This is the floor plate of a free-standing palletizing arm, 200 a year, used indoors and lifted by forklift; it has 850 × 1,450 mm of floor. Measured from the column's axis, it carries a 12 mm column flange on eight M12 screws (x and y at 0 and ±212, none in the middle), two fork tubes welded underneath (160 wide, 1,260 long, at x = ±190, centred on y = −30), four M16 levelling studs at x = ±330, y = 570 and −630, M12 floor rods at x = ±330, y = 490 and −550, and an air regulator on two M6 screws at (−70, −264) and (−20, −264). Arm and load try to tip it over the feet at x = ±330 with up to 1,100 N m, and people walk against its rim.

Tipping and threads decide this plate. I make it 760 × 1,300 × 15 mm in S235: 0.76 × 1.3 × 0.015 × 7,850 = 116 kg, which alone resists 116 × 9.81 × 0.33 = 376 N m, a third of what is asked. The weight above it and the floor rods take the rest; the rods pass through plain holes, through which the floor is drilled. These are Ø16, for a 14 mm masonry bit measures up to 14.5 mm across its tip, 0.5 mm too much for a Ø14 hole; an M12 washer, 24 mm wide, still covers them.

The fork tubes cover x = 110 to 270, right under the outer column screws, so nuts can't be reached there. All eight holes are tapped in the plate instead; an M12 × 25 screw gets 13 mm of thread and stays inside the 15 mm. The M16 and M6 holes are tapped too.

The outline is shifted 30 mm so that it lies evenly round feet and tubes. Laser cutting gives outline and holes from one flat sheet, all but the two for M6: their Ø5 core is a third of the thickness, too small for the laser, so they are drilled. The corners have a 30 mm radius, and both outer edges are broken 0.5 mm for shins and paint.

The part in build123d (millimetres):

```python
"""Deck."""

from functools import cache
from build123d import *

EDGE = 0.5  # cut edges that a hand meets are broken by so much
DECK_SCREW = 12
REGULATOR_SCREW = 6
COLUMN_BOLTS = [(x, y) for x in (-212, 0, 212) for y in (-212, 0, 212) if x or y]
DECK_X = 760
DECK_Y = 1300
DECK_THICK = 15
DECK_SHIFT = -30
DECK_CORNER = 30
FEET = [(x, DECK_SHIFT + y) for x in (-330, 330) for y in (-600, 600)]
STUD_M = 16
ANCHORS = [(x, DECK_SHIFT + y) for x in (-330, 330) for y in (-520, 520)]  # rods set in resin, which draw the deck down on its feet
ANCHOR_D = 16  # the floor is drilled through these holes, and a 14 mm masonry bit is up to 14.5 across its tip
REGULATOR_AT, REGULATOR_HOLES = (-45, -300), (-25, 25)


def outer_edges(plate, side):
    """The outer edges of a plate's top (1) or underside (-1)."""
    return plate.faces().sort_by(Axis.Z)[-1 if side > 0 else 0].outer_wire().edges()


REGULATOR_SCREWS = [(REGULATOR_AT[0] + x, REGULATOR_AT[1] + 36) for x in REGULATOR_HOLES]


@cache
def make_deck():
    with BuildPart() as deck:
        with BuildSketch():
            with Locations((0, DECK_SHIFT)):
                RectangleRounded(DECK_X, DECK_Y, DECK_CORNER)
        extrude(amount=DECK_THICK)
        chamfer(outer_edges(deck, 1) + outer_edges(deck, -1), EDGE)
        with Locations(*[(x, y, DECK_THICK) for x, y in COLUMN_BOLTS]):
            Hole(DECK_SCREW / 2)
        with Locations(*[(x, y, DECK_THICK) for x, y in FEET]):
            Hole(STUD_M / 2)
        with Locations(*[(x, y, DECK_THICK) for x, y in ANCHORS]):
            Hole(ANCHOR_D / 2)
        with Locations(*[(x, y, DECK_THICK) for x, y in REGULATOR_SCREWS]):
            Hole(REGULATOR_SCREW / 2)
    return deck.part


result = make_deck()
```
